First of three numbered jaws in a 100 mm scroll chuck. Datum: x 0 at its gripping face, outward; z 0 at the chuck's face.

- Slot: 14 wide, 20 deep. Between z -4 and -12 ribs narrow it to 8.
- Scroll: 6 mm spiral, widening counterclockwise as seen from the front, 3 mm groove, its lands' top at z -15.05 and floor at -19. Its walls curve with radii of about 20 to 35. With x 0 standing 7 from the chuck's axis, the groove's middle crosses this slot at radii 22.75, 28.75 and 34.75.
- Travel: x 0 stands 0.6 to 16 from the axis. Shut, the three jaws meet.
- Work: bars of 3 to 28 mm; rings held by bores of 35 to 80.
- Nothing may reach 65 from the axis.
- Force: 4.3 kN.
- Fitters must tell it from jaws 2 and 3.
- 500 a year.

The groove's position sets the teeth: 22.75 - 7 = 15.75, so they stand at x 3.75 and every 6 mm on, seven in all. Each is 2.8 thick. Its outer face has a radius of 19.5 and its inner one 36, just beyond the spiral's tightest and widest walls, so it never jams on its corners.

The jaw is 43 long, so fully open it ends 59 from the axis. In front it steps down from 20 to 13 to 6 mm high. The steps' outer faces, at x 13.5 and 29, hold rings with bores from 30 to 90 mm; they are rounded to sit in a bore. The gripping face is bevelled to a 2 mm land, which lets the three jaws close on thin bars. Round grooves give it bite.

I mill it from 16MnCr5, case-harden it, and grind guides and gripping faces. It is 13.97 wide for its slot. One dot in the guide marks its number.

CAD program (build123d, mm):

```python
"""Jaw 1."""

from math import pi, radians, tan
from build123d import *

JAWS = (240, 0, 120)
MARK_D = 2
MARK_DEPTH = 0.4
MARK_PITCH = 4
MARK_X = 36
GRIP = 14
SLOT_W = 14
NECK_W = 8
RIB_TOP = -4
RIB_FOOT = -12
JAW_PLAY = 0.03
JAW_L, JAW_W, JAW_LAND, JAW_SOLE, JAW_TOOTH_Z = 43, SLOT_W - JAW_PLAY, 2, -14.8, -18.5
JAW_STEPS = [(13.5, 20), (29, 13), (JAW_L, 6)]  # length, height
STEP_R, STEP_SEAT, STEP_DROP, HEEL_EDGE = 25, 8, 0.7, 0.7  # each step falls away beyond its seat
SERRATIONS = [(-0.4, z, 3) for z in (3.5, 9, 14.5)]  # x, z, diameter: round instead of vee
SERRATIONS += [(x - 0.3, z - down, 2) for x, z in JAW_STEPS[:2] for down in (2.4, 5.4)]
SCROLL_PITCH = 6
SCROLL_START = 21.75
TOOTH_T, TOOTH_CONVEX, TOOTH_CONCAVE = 2.8, 19.5, 36  # jaw teeth clear the spiral's tightest and widest turn


def face_at(z):
    return Plane.XY.offset(z)


def jaw_teeth(number):
    """Where a jaw's teeth stand: each jaw's a third of a pitch further out than the last one's; two always drive."""
    first = (SCROLL_START + SCROLL_PITCH * (0.5 + JAWS[number - 1] / 360) - GRIP / 2) % SCROLL_PITCH
    return [x for x in (first + k * SCROLL_PITCH for k in range(8)) if SCROLL_PITCH / 2 < x < JAW_L]


def marks(number):
    """Where the dots of a jaw's number lie along the jaw."""
    return [MARK_X - k * MARK_PITCH for k in range(number)]


JAW_BEVEL = (JAW_W - JAW_LAND) / 2 * tan(radians(30))
SPIRAL_OFFSET = SCROLL_PITCH / (2 * pi)  # the spiral's arcs centre this far beside the jaw's middle
GUIDE = (RIB_FOOT - JAW_PLAY / 2, RIB_TOP + JAW_PLAY / 2)
JAW_WAIST = NECK_W - 0.6


def jaw_plan(length):
    """A jaw from the front: bevelled to its gripping face, and rounded at the step for gripping in a bore."""
    heel = length - STEP_R + (STEP_R ** 2 - JAW_W ** 2 / 4) ** 0.5
    with BuildSketch() as plan:
        with BuildLine():
            Polyline((heel, JAW_W / 2), (JAW_BEVEL, JAW_W / 2), (0, JAW_LAND / 2), (0, -JAW_LAND / 2), (JAW_BEVEL, -JAW_W / 2), (heel, -JAW_W / 2))
            ThreePointArc((heel, -JAW_W / 2), (length, 0), (heel, JAW_W / 2))
        make_face()
    return plan.sketch


number = 1

with BuildPart() as part:
    for length, height in JAW_STEPS:
        extrude(Pos(0, 0, JAW_SOLE) * jaw_plan(length), height - JAW_SOLE, dir=(0, 0, 1))
    with Locations([(x + STEP_SEAT, 0, z) for (x, _), (_, z) in zip(JAW_STEPS, JAW_STEPS[1:])]):
        Box(JAW_L, JAW_W, STEP_DROP, align=(Align.MIN, Align.CENTER, Align.MAX), mode=Mode.SUBTRACT)
    chamfer(part.edges().filter_by(GeomType.CIRCLE).group_by(Axis.X)[-1].sort_by(Axis.Z)[-1], HEEL_EDGE)
    for x in jaw_teeth(number):
        with BuildSketch(face_at(JAW_SOLE)):
            with Locations((x + TOOTH_T / 2 - TOOTH_CONVEX, SPIRAL_OFFSET)):
                Circle(TOOTH_CONVEX)
            with Locations((x - TOOTH_T / 2 - TOOTH_CONCAVE, SPIRAL_OFFSET)):
                Circle(TOOTH_CONCAVE, mode=Mode.SUBTRACT)
            add(jaw_plan(JAW_L), mode=Mode.INTERSECT)
        extrude(amount=JAW_SOLE - JAW_TOOTH_Z, dir=(0, 0, -1))
    with BuildSketch(Plane.YZ), Locations([(way * (JAW_WAIST + JAW_W) / 2, sum(GUIDE) / 2) for way in (-1, 1)]):
        Rectangle(JAW_W, GUIDE[1] - GUIDE[0])
    extrude(amount=JAW_L, mode=Mode.SUBTRACT)
    for x, z, d in SERRATIONS:
        with Locations(Plane.XZ), Locations((x, z)):
            Hole(d / 2)
    with Locations(Plane.XZ.offset(JAW_WAIST / 2)), Locations([(x, sum(GUIDE) / 2) for x in marks(number)]):
        Hole(MARK_D / 2, MARK_DEPTH)

result = part.part
```
